- Joins the turning ring of a roll-axis reducer to a robot's forearm. 600 a year.
- Datum: the roll axis; distances run forward from the elbow axis.
- Behind: the reducer's ring, 90 mm across, its front face at 94 mm, with twelve M3 screws on an 84 mm circle coming from behind. A boss 70 mm across stands 10 mm out of it, and cables pass through the middle.
- The fixed elbow housing ends at 90 mm.
- Ahead: the forearm's face at 103 mm, with a 78 mm recess 5 mm deep, four M5 screws at ±42 by ±42 mm and a 5 mm dowel 51 mm above the axis.
- The joint rolls 200° each way between two walls 66 mm from the axis.
- Load: up to 187 N m of tilt and 74 N m of roll torque.

Two bolt patterns, two pilots and 12 mm of length between them: that is a milled plate, and 6061-T6 holds the threads.

The plate runs from 91 to 103 mm, so it turns 1 mm clear of the elbow. Behind, a seat 3 mm deep centres the 90 mm ring. Ahead, a spigot 3 mm long fits the forearm's 78 mm recess. A 71 mm hole clears the reducer's boss and the cables.

The outline is a round of 65 mm radius with four flats, which passes the walls with 1 mm to spare at any roll angle. The M5 holes lie 59.4 mm out, so the corners have to stay round and full there.

All the screw threads go right through. Tilt puts about 187 / 0.084 / 2 = 1.1 kN on each M5 while it lies square to their pattern. At 45° of roll two opposite screws, 119 mm apart, carry it, and the pulled one takes 187 / 0.119 = 1.6 kN. The dowel sits 8 mm deep and fixes the forearm's angle.

The model, in FreeCAD:

```python
"""J4 flange. J4 is the roll axis. The origin lies on it, straight above the elbow axis; forward is -x, up is +z."""

import math
import FreeCAD as App
import Part
from FreeCAD import Vector

LEAD = 0.5  # lead-in chamfer of bores and spigots
PLAY = 0.03
J4_OUTER, J4_HIGH, J4_BOSS, J4_OUTER_CIRCLE, J4_SCREW = 90, 28, 70, 84, 3
OUTER_SCREWS = 12
ELBOW_HALF = 58
TUBE_R, TUBE_HALF = 65, 59  # the round, and its upper and lower flats, from the roll axis; it rolls between the two walls
J4_FACE = -66
ROOT_FROM = -91
ROOT_TO = -103
ROOT_SPIGOT = 78
ROOT_SCREWS = 42


def polar(r, degrees):
    return r * math.cos(math.radians(degrees)), r * math.sin(math.radians(degrees))


def ring_of(circle, count):
    return [polar(circle / 2, 180 / count + k * 360 / count) for k in range(count)]


def corners(a, b):
    return [(i * a, j * b) for i in (-1, 1) for j in (-1, 1)]


def along_x(r, x0, x1, at=(0, 0)):
    """A cylinder from one x to another, at (y, z)."""
    return Part.makeCylinder(r, abs(x1 - x0), Vector(min(x0, x1), *at), Vector(1, 0, 0))


def tube_section(r, half, wide, x0, x1):
    """Round, with four flats."""
    flats = Part.makeBox(abs(x1 - x0) + 2, 2 * wide, 2 * half, Vector(min(x0, x1) - 1, -wide, -half))
    return along_x(r, x0, x1).common(flats)


def seat(x, d, deep):
    """A bore with its lead-in."""
    bore = along_x(d / 2, x - deep, x + 1)
    lead_in = Part.makeCone(d / 2, d / 2 + 2 * LEAD, 2 * LEAD, Vector(x - LEAD, 0, 0), Vector(1, 0, 0))
    return [bore, lead_in]


def spigot(x, d, long):
    body = along_x(d / 2, x + 1, x - long + LEAD)
    tip = Part.makeCone(d / 2, d / 2 - LEAD, LEAD, Vector(x - long + LEAD, 0, 0), Vector(-1, 0, 0))
    return [body, tip]


ROOT_SPOTS, ROOT_DOWEL = corners(ROOT_SCREWS, ROOT_SCREWS), (0, 51)
J4_RING_SEAT = J4_FACE - J4_HIGH


def make_j4_flange():
    flange = tube_section(TUBE_R, TUBE_HALF, ELBOW_HALF, ROOT_FROM, ROOT_TO)
    flange = flange.multiFuse(spigot(ROOT_TO, ROOT_SPIGOT - PLAY, 3)).removeSplitter()

    tools = seat(ROOT_FROM, J4_OUTER, ROOT_FROM - J4_RING_SEAT)
    tools.append(along_x(J4_BOSS / 2 + 0.5, ROOT_FROM + 1, ROOT_TO - 5))
    # J4
    for spot in ring_of(J4_OUTER_CIRCLE, OUTER_SCREWS):
        tools.append(along_x(J4_SCREW / 2, J4_RING_SEAT + 0.5, ROOT_TO - 0.5, spot))
    # forearm
    for spot in ROOT_SPOTS:
        tools.append(along_x(5 / 2, ROOT_FROM + 0.5, ROOT_TO - 0.5, spot))
    # dowel
    tools.append(along_x(5 / 2, ROOT_TO - 0.5, ROOT_TO + 8, ROOT_DOWEL))

    for tool in tools:
        flange = flange.cut(tool)
    return flange.removeSplitter()


result = make_j4_flange()
Part.show(result)
```
